Wanted: the bearing for the rear end of a wiper motor's armature, 500,000 a year.

The shaft end is steel, 5.97 mm in diameter, and turns at up to 4,000 rpm. Two other bearings hold the shaft further forward, so this one must find its own line. It sits in the drawn nose of the can, 22 mm in bore, whose end wall is a cone rising 38 degrees from the radial plane. A push-in spring ring presses it into that cone from the front. The nose gives it 16 mm of length, and the shaft must be carried over 11.5 mm or more.

Radial load is about 25 N in running and up to 180 N for a few seconds when the wipers jam. There is no axial load. It gets no oil in service, from -30 °C to the motor's own heat.

A bush that aligns itself and never sees an oil can: a ball of sintered bronze, soaked in oil. It is pressed and sintered, and the bore is then finished to 6 mm, for 0.03 mm of play.

The ball is 16 mm in diameter and 13 mm long. The cone touches it 6.3 mm behind its centre, just inside the end face, and it swivels about its centre. At the ends the wall is still 1.66 mm, enough to fill with powder.

A cylindrical band, 6.6 mm wide and 15 mm across, replaces the middle of the sphere. It leaves a 0.2 mm flat rim beside each spherical face, so the punches need no feather edge. Neither the cone nor the spring ring touches the band.

Running pressure is about 25 N / (6 x 11.8 mm²) = 0.35 MPa at 1.3 m/s, which is light for this material. The jam gives 2.5 MPa, briefly.

The part in OpenSCAD (millimetres):

```openscad
// Rear bush. Oil-filled; it swivels about its middle. The band leaves the punches a flat rim.

$fn = 96;

JOURNAL_D = 6;
SPHERE_D = 16;
REAR_BUSH_L = 13;
BAND = 6.6;

function sphere_r(z) = sqrt(pow(SPHERE_D, 2) / 4 - pow(z, 2));

bore = JOURNAL_D;
band_r = sphere_r(BAND / 2) + 0.2;
end_z = REAR_BUSH_L / 2;
rim_z = BAND / 2;
arc_steps = 12;

// Points on the sphere's outline from height z0 up to z1
function sphere_arc(z0, z1) =
    let (a0 = asin(2 * z0 / SPHERE_D), a1 = asin(2 * z1 / SPHERE_D))
    [for (i = [0 : arc_steps])
        let (a = a0 + (a1 - a0) * i / arc_steps)
        SPHERE_D / 2 * [cos(a), sin(a)]];

rotate_extrude()
    polygon(concat(
        [[bore / 2, -end_z]],
        sphere_arc(-end_z, -rim_z),
        [[band_r, -rim_z], [band_r, rim_z]],
        sphere_arc(rim_z, end_z),
        [[bore / 2, end_z]]
    ));
```
